Water thrown up by a mower's blades must not pass between the flat face of the cutter motor and the floor of the plastic cup it stands in. The motor is 63 mm across, with a central pilot of 25 mm that projects 2.5 mm and has to enter a matching hole in the floor; four steel spacers of 8 mm on a 50 mm circle pass through the joint and stop the screws, so that the length they are cut to sets the gap left. One seal goes into each mower, 10,000 a year.

The pilot limits the thickness. It projects 2.5 mm and still has to centre the motor in the floor, so the squeezed seal may take only part of that. Compressed to 1.6 mm by the spacers, it leaves 0.9 mm of pilot in its hole; a 2 mm sheet would need 20 % squeeze for that.

Solid nitrile does not reach that squeeze. It keeps its volume, so the disc's 2405 mm² would have to spread to 3007 mm², and between pilot, spacers and the cup's wall, 65.4 mm across at the floor, there are only 2667 mm². The rubber fills that room at 1.8 mm; beyond this the screws bow the plastic floor and leave the seal slacker between them. The disc is therefore of soft closed-cell nitrile sponge, which gives way within its cells. Its thickness varies by about 0.4 mm, all the squeeze that a 2 mm sheet would get, so the sheet is 2.5 mm thick. The spacers squeeze it by 36 %, and by 24 % where it is only 2.1 mm. It presses with less than 0.1 N/mm², or 240 N over all four screws. Unsqueezed, it is as thick as the pilot is long, so the motor is pushed down by hand until the pilot enters the floor.

Because the spacers stop the screws, the squeeze does not depend on how hard they are tightened.

The disc is 63 mm across, like the motor. Its centre hole of 25.5 mm clears the pilot. The four outer holes are 8 mm, with no clearance, so the sponge lies close round the spacers. It hardly spreads, and what stops water that follows the screws is its squeeze between floor and motor all round each hole. The holes leave 2.5 mm of sponge to the edge. A steel-rule die cuts outline and holes together.

The model, in build123d:

```python
"""Motor gasket, of soft closed-cell nitrile sponge."""

import math
from build123d import *

CUTTER_D = 63
CUTTER_PCD = 50
CUTTER_BOSS = 25
CUTTER_GASKET_T = 2.5  # when free; the spacers squeeze it to 1.6
SPACER_D = 8
sin = lambda degrees: math.sin(math.radians(degrees))
cos = lambda degrees: math.cos(math.radians(degrees))


def motor_gasket_holes():
    return [(0, 0, CUTTER_BOSS + 0.5)] + [(CUTTER_PCD / 2 * cos(a), CUTTER_PCD / 2 * sin(a), SPACER_D) for a in range(45, 405, 90)]


with BuildPart() as gasket:
    with BuildSketch():
        Circle(CUTTER_D / 2)
        for x, y, d in motor_gasket_holes():
            with Locations((x, y)):
                Circle(d / 2, mode=Mode.SUBTRACT)
    extrude(amount=CUTTER_GASKET_T)

result = gasket.part
```
